A spray head hangs below each rear rotor motor of our drone, clear of the arm. This part holds it there.

Datum: the motor mount's underside, on the stalk's axis; z up, x outward along the arm. The mount has M3 threads on a 40 mm radius at ±18° and ±108°. The rotor motor draws its cooling air through this face, inside a 41 mm radius. A 10 mm hose comes down at x = 32 mm and follows the outside.

The head's shoulder is at z −219 mm. Above it is a socket 30 mm deep, 34.2 mm wide at the bottom and 35 mm at the mouth. A 4.2 mm hole crosses it along y at z −202 mm. The head's cable and 12 mm plug run down the middle.

The head weighs up to 0.3 kg, with its centre of mass near z −245 mm; allow 10 g on landing. Farm chemicals run down it. 40,000 a year.

The cable wants a hollow middle and the load is a side push at the bottom, so the stalk is a tube. It is 34 mm outside at its foot and about 39 mm at the top, where bending is greatest. The same taper releases the long core of the mould. The wall stays at 2.2 mm throughout.

The worst landing gives 30 N x 0.245 m = 7.4 N m at the top. On about 2,240 mm³ that is 3.3 MPa, easy for PA6-GF30. It does not rust and stands most diluted sprays, but acids attack it, so the stalk must be rinsed with water after spraying.

An 88 mm flange, 3 mm thick, meets the mount. Six ribs stand beside the screws, where a bare flange would flex, and leave room for a driver. A 12 mm hole passes the hose, and four 14 mm holes let in the motor's air.

The foot fits the head's tapered socket closely, and a cross hole drilled after moulding takes the M4 bolt.

The part in build123d (millimetres):

```python
"""Atomizer stalk. z = 0 lies 26 mm above the motor mount's underside, so the flange's top is at z = -26."""

import math
from collections import namedtuple
from build123d import *

CUT, KEEP = Mode.SUBTRACT, Mode.INTERSECT
SIDES = (1, -1)
PITCH = {3: 0.5, 4: 0.7, 5: 0.8, 6: 1, 8: 1.25, 10: 1.5, 12: 1}
Bore = namedtuple("Bore", "at along d depth kind", defaults=["drill"])  # kind: drill, ream, tap (through) or blind (tapped)


def polar(r, angle):
    return r * math.cos(math.radians(angle)), r * math.sin(math.radians(angle))


def tan(angle):
    return math.tan(math.radians(angle))


def box(x0, x1, y0, y1):
    return [(x0, y0), (x1, y0), (x1, y1), (x0, y1)]


HEAD_R = 44
HEAD_FOOT = -26
STALK_SCREWS = [polar(40, a) for a in (-108, -18, 18, 108)]
STALK_END = -245
STALK_BOLT_Z = -228


def moved_in(points, by):
    """The outline with its sides moved inward; side k ends at corner k."""
    count = len(points)
    by = by if isinstance(by, list) else [by] * count
    corners = [Vector(p[0], p[1]) for p in points]
    hand = math.copysign(1, sum(corners[k - 1].cross(corners[k]).Z for k in range(count)))
    normals = [Vector(0, 0, hand).cross(corners[k] - corners[k - 1]).normalized() for k in range(count)]
    moved = []
    for k, corner in enumerate(corners):
        a, b, da, db = normals[k], normals[(k + 1) % count], by[k], by[(k + 1) % count]
        turn = a.cross(b).Z
        moved.append((corner.X + (da * b.Y - db * a.Y) / turn, corner.Y + (db * a.X - da * b.X) / turn, turn * hand > 0))
    return moved


def outline(points, r=0, z=0, inset=0, on=Location()):
    """A sketch through corners (x, y) or (x, y, radius), drawn in by inset."""
    moved, path, edges = moved_in(points, inset), [], []
    corners = [Vector(x, y, z) for x, y, _ in moved]
    for k, corner in enumerate(corners):
        radius = points[k][2] if len(points[k]) > 2 else r
        if not radius:
            path.append([corner])
            continue
        radius = max(radius - (inset if moved[k][2] else -inset), 0.3)
        a, b = (corners[k - 1] - corner).normalized(), (corners[(k + 1) % len(corners)] - corner).normalized()
        half = math.radians(a.get_angle(b)) / 2
        path.append([corner + a * (radius / math.tan(half)), corner + (a + b).normalized() * (radius / math.sin(half) - radius), corner + b * (radius / math.tan(half))])
    for k, corner in enumerate(path):
        edges.append(Edge.make_line(path[k - 1][-1], corner[0]))
        if len(corner) > 1:
            edges.append(Edge.make_three_point_arc(*corner))
    return on * Face(Wire(edges))


def pad(points, z0, z1, r=0, draft=0, inset=0, on=Location(), mode=Mode.ADD):
    """An extrusion from z0 to z1 that narrows by its draft."""
    sketch = outline(points, r, z0, inset, on)
    if draft:
        return loft([sketch, outline(points, r, z1, inset + abs(z1 - z0) * tan(draft), on)], ruled=True, mode=mode)
    return extrude(sketch, abs(z1 - z0), dir=Plane(on).z_dir * (z1 - z0), mode=mode)


def spun(profile, on=Location(), mode=Mode.ADD):
    """A revolve of corners (radius, height) about z."""
    return revolve(outline(profile, on=on * Rot(90, 0, 0)), Axis(on.position, Plane(on).z_dir), mode=mode)


def posts(spots, d, z0, z1, draft=0, on=Location(), mode=Mode.ADD):
    """Round bosses or holes from z0 to z1 that narrow by their draft."""
    height = abs(z1 - z0)
    bases = [Plane((x, y, z0), z_dir=(0, 0, z1 - z0)) for x, y in spots]
    add([on * (Solid.make_cone(d / 2, d / 2 - height * tan(draft), height, p) if draft else Solid.make_cylinder(d / 2, height, p)) for p in bases], mode=mode)


def tap_drill_depth(hole):
    return hole.depth + 2 * PITCH[hole.d]


def drilled(holes):
    """Machined holes; a blind thread ends in its tap drill's point."""
    tools = []
    for hole in holes:
        r, profile = hole.d / 2, [(0, hole.depth)]
        if hole.kind == "blind":
            core, deep = r - PITCH[hole.d] / 2, tap_drill_depth(hole)
            profile = [(core, hole.depth), (core, deep), (0, deep + 0.6 * core)]
        face = outline([(0, -1), (r, -1), (r, hole.depth), *profile], on=Plane(hole.at, z_dir=hole.along).location * Rot(90, 0, 0))
        tools.append(Solid.revolve(face, 360, Axis(hole.at, hole.along)))
    add(tools, mode=CUT)


STALK_HOLES = [Bore((0, 18, STALK_BOLT_Z), (0, -1, 0), 4.2, 37)]
STALK_R = 17  # at its foot
machined = True

top, flange = STALK_R + (HEAD_FOOT - STALK_END) * tan(0.7), HEAD_FOOT - 3
with BuildPart() as ribs:
    for angle in (s * a for s in SIDES for a in (27, 99, 117)):  # beside the screws
        pad(box(top - 1, HEAD_R - 0.5, -1.3, 1.3), flange + 1, flange - 26, 0.6, 0.6, on=Rot(0, 0, angle))
    spun([(0, HEAD_FOOT), (HEAD_R, HEAD_FOOT), (HEAD_R, flange - 3), (top - 0.6, flange - 25), (0, flange - 25)], mode=KEEP)
with BuildPart() as stalk:
    spun([(STALK_R - 2.2, STALK_END), (STALK_R, STALK_END), (top, flange, 4), (HEAD_R, flange), (HEAD_R, HEAD_FOOT), (top - 2.2, HEAD_FOOT, 6)])
    add(ribs.part)
    posts(STALK_SCREWS, 3.4, HEAD_FOOT, flange, 1, mode=CUT)
    posts([(32, 0)], 12, HEAD_FOOT, flange - 1, 1, mode=CUT)  # for the hose
    posts([polar(33, a) for a in (-150, -63, 63, 150)], 14, HEAD_FOOT, flange - 1, 1, mode=CUT)  # cooling air for the rotor motor
    if machined:
        drilled(STALK_HOLES)

result = stalk.part
```
